- Dry housing for an ROV's electronics, at 3 bar outside pressure (30 m of water).
- Datum: its front end. The closures' flanges bear on both ends, 112 mm apart.
- Closures: spigots 17.5 mm long and 84.9 mm across, stepped to 86.1 mm over the first 6 mm or so. Each has two O-rings that seal on an 85 mm bore and must slide in undamaged.
- Two M3 screws hold each closure, one each side, 3.5 mm from the tube's end.
- Ribs of the surrounding shell grip it at 90 mm.
- Electronics inside need at least an 80 mm bore.
- Pull along the axis: 100 N, through the screws.
- Greased closures stick, and must come out with hand tools.
- Wet outside, fresh and sea water. 30 a year.

PVC pressure pipe comes with a 90 mm outside and does not corrode, so only its ends and bores need turning.

The wall is 3 mm. An endless tube of that wall would buckle at 2E/(1-ν²) × (t/D)³, about 2.9 bar, just under the 3 bar outside. This one is held round by closures only 77 mm apart, so its real limit lies well above that: 2.42E/(1-ν²)^0.75 × (t/D)^2.5 / (L/D - 0.45 × (t/D)^0.5), about 23 bar with E = 3000 MPa, ν = 0.4 and D = 87 mm, at mid-wall.

Each end is bored in steps. The mouth, 86.2 mm, is wider than the relaxed O-rings, so they pass the screw holes without being cut. A 2 mm taper then squeezes them into the 85 mm seal bore.

The mouth leaves 1.9 mm of wall at the screws. With 50 N each, the wall bears 50 / (3 × 1.9) = 8.8 MPa, which PVC takes. Notches 8 mm wide and 1.5 mm deep, at top and bottom of each end, let a lever start a closure that sticks.

The part in FreeCAD (millimetres):

```python
"""Pod tube. Z runs aft along its axis and Y up; its front end lies at Z = 56."""

import FreeCAD as App
import Part
from FreeCAD import Vector

EDGE = 0.3
CLEARANCE = {2: 2.4, 3: 3.4, 4: 4.5}
POD_FRONT = 54
POD_D = 90
POD_BORE = 84
POD_SEAL_BORE = 85
POD_MOUTH = (86.2, 6.5)  # diameter and depth; the O-rings pass the screw holes untouched
POD_BACK = 170
POD_SCREW_AT = 3.5  # from the tube's end
PRY_NOTCH = (8, 1.5)
CAP_FLANGE = 2
CAP_SPIGOT = 17.5


def half_section(*corners):
    """The face of a round piece's half section, from (diameter, z) corners."""
    points = [Vector(d / 2, 0, z) for d, z in corners]
    return Part.Face(Part.makePolygon(points + points[:1]))


TUBE_ENDS = (POD_FRONT + CAP_FLANGE, POD_BACK - CAP_FLANGE)
POD_SCREW_STATIONS = (TUBE_ENDS[0] + POD_SCREW_AT, TUBE_ENDS[1] - POD_SCREW_AT)

(mouth, land), seat = POD_MOUTH, CAP_SPIGOT + 1
bore = [(mouth + 2 * EDGE, 0), (mouth, EDGE), (mouth, land), (POD_SEAL_BORE, land + 2), (POD_SEAL_BORE, seat), (POD_BORE, seat + 1)]
front, back = TUBE_ENDS
section = half_section((POD_D, front), (POD_D, back), *[(d, back - depth) for d, depth in bore], *[(d, front + depth) for d, depth in reversed(bore)])
tube = section.revolve(Vector(0, 0, 0), Vector(0, 0, 1), 360)

# each screw drill crosses the whole tube, through both walls
screw_holes = [Part.makeCylinder(CLEARANCE[3] / 2, 2 * POD_D, Vector(-POD_D, 0, z), Vector(1, 0, 0)) for z in POD_SCREW_STATIONS]
notches = [Part.makeBox(PRY_NOTCH[0], 2 * POD_D, 2 * PRY_NOTCH[1], Vector(-PRY_NOTCH[0] / 2, -POD_D, z - PRY_NOTCH[1])) for z in TUBE_ENDS]

result = tube.cut(screw_holes + notches)
Part.show(result)
```
